Please draw the bottom plate of a small oil-filled transformer tank. It must stay oil-tight for life.

The tank's inside is 790 x 320 mm, centred on the plate. Its end plates reach 399 mm from the middle lengthwise and 164 mm crosswise on the outside. The long walls are thin corrugated sheet, with their outer skin 161.5 mm from the middle line. All stand on the plate. The fins of the long walls are 9 mm wide and follow each other every 45 mm; they start 8 mm above the plate and stand out to 240 mm from the middle line. Two runners, 100 mm wide, lie underneath across the tank, centred 275 mm either side of the middle.

Core and windings hang from the lid, so only oil presses on the plate. The relief valve opens at 0.3 bar; with 0.74 m of oil on top that makes 36 kPa. The tank stands in outdoor air. 120 a year.

Between the runners the free panel is about 450 x 320 mm. With edges that can turn, 36 kPa bends it by 0.0755 x 0.036 x 320² = 278 N mm per mm of width. At 4 mm thickness that is 104 MPa, under half the yield of S235. At 2.5 mm it would be about 267 MPa, above yield, so 4 mm stays.

The plate measures 810 x 340 mm. That leaves a ledge of 6 mm outside the end plates and 8.5 mm outside the corrugated walls, enough to lay a fillet weld from outside, except under the fins. These overhang the ledge along the corrugated walls, and the gaps between them are 36 mm wide and 78.5 mm deep. A torch nozzle 18 mm wide can slant only about 14° in there, and with 15 mm of free wire it ends some 5 mm short of the fin. An outside weld alone would therefore leak. The oil-tight seam must run inside, unbroken round the foot of all four walls, laid through the open top before the core goes in. There the corrugated walls are flat for 9.5 mm above the plate, enough for a 3 mm fillet. The corners have an 8 mm radius.

There are no holes: every opening low in the tank is one more place to leak, and the plate needs none. It is laser-cut flat, then painted with the welded tank.

CAD program (CadQuery, mm):

```python
"""Tank floor."""

import cadquery as cq

TANK_L = 790
TANK_W = 320
TANK_FLOOR_T = 4

result = (
    cq.Workplane("XY")
    .rect(TANK_L + 20, TANK_W + 20)
    .extrude(TANK_FLOOR_T)
    .edges("|Z")
    .fillet(8)
)
```
